Two camera pods stand on either side of a patrol robot's head and tilt together on this part.

- Datum: the middle of the head. Positions are along the tilt axis.
- Bearings, 17 mm bore: from 44 to 49 mm on each side. Seal lips run on 17 mm just outside them.
- On the right, a worm wheel with a 17 mm bore lies from 20 to 32 mm. It sits on a spring strip, 8 mm wide and centred at 26 mm, that lets it slip at 3.5 N·m. A sensor collar fills 32 to 44 mm, with an M4 set screw at 37.5 mm.
- Each pod has a 17 mm bore from 55 to 66 mm. Two opposed M4 cone-point screws, at 61.5 mm, must hold both pods at the same angle.
- Two leads per pod, up to 3.2 mm thick, pass inside and come out between the bearings, through an oval rubber grommet for a 28 × 10 mm hole.
- A hand may pull a pod with 200 N, at 95 mm.
- Rain and hose jets outside the head.
- 150 a year.

The ends stand in the wet and seals run on them, so the shaft is turned from stainless 303. It is 130 mm long, with a 12 mm bore for the leads.

The middle is 20 mm across, from 20 mm on the right to 44 mm on the left. Its shoulders locate the wheel and the left bearing. Both ends are 17 mm, so wheel, collar, bearings and pods slide on from outside.

A groove 8.2 mm wide holds the slipping strip, and a flat takes the collar's screw. At each end a groove for a 15 × 1 mm O-ring keeps water out of the pod. The four cone seats are drilled in one jig, which sets both pods alike.

The leads leave through a 28 × 10 mm slot in one wall. The seal groove is the thin place for the hand's pull: 200 N × 38 mm on a 15.4 × 12 mm tube gives 34 MPa.

CAD program (build123d, mm):

```python
"""Tilt shaft, drawn upright: z runs along the tilt axis from the middle of the head toward its left.

With the pods level, x points up in the head.
"""

from math import cos, radians, sin
from build123d import *

def polar(r, angle):
    return r * cos(radians(angle)), r * sin(radians(angle))


def groove(r, root, z, width):
    """Four points of a half section: a groove about z, from the face at r to its root."""
    return (r, z - width / 2), (root, z - width / 2), (root, z + width / 2), (r, z + width / 2)


SQUEEZE = 0.2
GROOVE_WIDTH = 1.3
CHEEK_Y = 44
CLUTCH_ROOT = 15.6
CLUTCH_Z = 18
CLUTCH_W = 8
POD_BORE = 17
POD_SEAT_Y = 61.5
POD_SEAL_Y = 57
POD_O_RING = (15, 1)
SHAFT_END = 65
POD_SEAL_ROOT, POD_SEAL_W = POD_BORE / 2 - (1 - SQUEEZE) * POD_O_RING[1], GROOVE_WIDTH * POD_O_RING[1]
TILT_SHAFT = ((6, -SHAFT_END), (7.8, -SHAFT_END), (8.49, 1 - SHAFT_END), *groove(8.49, POD_SEAL_ROOT, -POD_SEAL_Y, POD_SEAL_W),
              *groove(8.49, CLUTCH_ROOT / 2, CLUTCH_Z - CHEEK_Y, CLUTCH_W + 0.2), (8.49, -20), (10, -20), (10, 44), (8.49, 44),
              *groove(8.49, POD_SEAL_ROOT, POD_SEAL_Y, POD_SEAL_W), (8.49, SHAFT_END - 1), (7.8, SHAFT_END), (6, SHAFT_END))
SHAFT_FLAT, SHAFT_SLOT, SHAFT_SLOT_Y = 7.5, (28, 10), -7  # the pods' leads go in here with their plugs on
HOME_SCREW_Z = 6.5


def outline(points):
    """A flat face through (x, y) or (x, y, corner radius) points."""
    with BuildSketch(mode=Mode.PRIVATE) as sketch:
        with BuildLine():
            Polyline(*[p[:2] for p in points], close=True)
        make_face()
        for p in points:
            if len(p) > 2 and p[2]:
                fillet(sketch.vertices().sort_by_distance((p[0], p[1], 0))[0], p[2])
    face = sketch.sketch.face()
    return face if face.normal_at().Z > 0 else -face


def block(x, y, z):
    """The box between three pairs of coordinates."""
    return Solid.make_box(abs(x[1] - x[0]), abs(y[1] - y[0]), abs(z[1] - z[0]), Plane((min(x), min(y), min(z))))


def holes(points, d, z0, z1, plane=Plane.XY):
    """Plain holes along the plane's z."""
    add([Solid.make_cylinder(d / 2, abs(z1 - z0), Plane((x, y, min(z0, z1)))).moved(plane.location) for x, y in points], mode=Mode.SUBTRACT)


def cone_seat(d, r, pilot, plane):
    """A 90 degree seat of diameter d, in a round face of radius r, for a cone point."""
    holes([(0, 0)], pilot, r - d / 2 - 1.5, r, plane)
    add(Solid.make_cone(0, d / 2 + 1, d / 2 + 1, plane.offset(r - d / 2)), mode=Mode.SUBTRACT)


def layer(face, z0, z1, plane=Plane.XY, mode=Mode.ADD):
    """A flat face, extruded from z0 to z1 of the plane."""
    return extrude(plane.offset(z0) * face, amount=z1 - z0, dir=plane.z_dir, mode=mode)


def stadium(length, width, at=(0, 0), turn=0):
    with BuildSketch(mode=Mode.PRIVATE) as sketch:
        with Locations(at):
            SlotOverall(length, width, rotation=turn)
    return sketch.sketch.face()


def turned(points, mode=Mode.ADD):
    """A half section of (r, z) points, revolved about z."""
    return revolve(Plane.XZ * outline(points), Axis.Z, mode=mode)


def radial(angle, z=0):
    """A plane through the axis whose z points outward at that angle and whose y points up."""
    return Plane((0, 0, z), x_dir=(*polar(1, angle + 90), 0), z_dir=(*polar(1, angle), 0))


def shaft_slot(inset=0):
    return stadium(SHAFT_SLOT[0] - 2 * inset, SHAFT_SLOT[1] - 2 * inset, (0, -SHAFT_SLOT_Y), 90)


with BuildPart() as shaft:
    turned(TILT_SHAFT)
    layer(shaft_slot(), 0, 12, radial(0), Mode.SUBTRACT)
    for end in (-1, 1):
        for angle in (90, 270):
            cone_seat(4, 8.49, 1.5, radial(angle, end * POD_SEAT_Y))
    add(block((SHAFT_FLAT, 10), (-6, 6), (HOME_SCREW_Z - CHEEK_Y - 4, HOME_SCREW_Z - CHEEK_Y + 4)), mode=Mode.SUBTRACT)

result = shaft.part
```
